Two aluminium webs clamp a stack of insulated busbars between them, and must stop exactly 26 mm apart however hard their bolts are pulled. This part is the stop, at 13 of the 14 bolts in each section, so 52,000 are used a year. Each M6 bolt crosses from web to web 29.5 mm from the stack's centre line and pulls with 2.9 kN. The stack's edge lies 23 mm from the same line, and a rail on the webs begins at 39.5 mm. The stack is 24 mm thick, and between it and each web lies a sponge liner, 1.5 mm thick when free, which the web squeezes to 1 mm. The bars normally run at 75 °C, reach about 200 °C for a moment after a short circuit, and must stay insulated from the bolt.

The width between the webs is the one size that matters, so the pad is faced to 26 mm after sawing; everything else can stay as the bar and the saw leave it. Glass-polyester laminate insulates, stands the heat of the bars and is stiff enough for a hard stop.

The bolt lies 6.5 mm from the stack's edge, so a pad 13 mm high with a central hole just rests on that edge and ends 3.5 mm short of the rail. At 19 mm long, less the 6.6 mm hole, it offers 213 mm² to each web, and 2.9 kN presses it with about 14 MPa.

A plain block with one hole needs no mould and can go in either end first.

CAD program (OpenSCAD, mm):

```openscad
// Edge pad.

$fn = 96;

bar_t = 5;
wrap_t = 0.5;  // four layers of PTFE film, which outlasts 30 kA for 1 s from full load
stack_pitch = bar_t + 2 * wrap_t;
stack_w = 4 * stack_pitch;
liner_gap = 1;
m6_hole = 6.6;
web_y = stack_w / 2 + liner_gap;
pad_l = 19;
pad_h = 13;
pad_w = 2 * web_y;  // the webs close on the pads, which set the liners' squeeze and keep the bolts' force off the film
eps = 0.01;

// Insulating block on the upper or lower edge of the stack, round each cross bolt
difference() {
    cube([pad_l, pad_h, pad_w], center = true);
    cylinder(d = m6_hole, h = pad_w + 2 * eps, center = true);
}
```
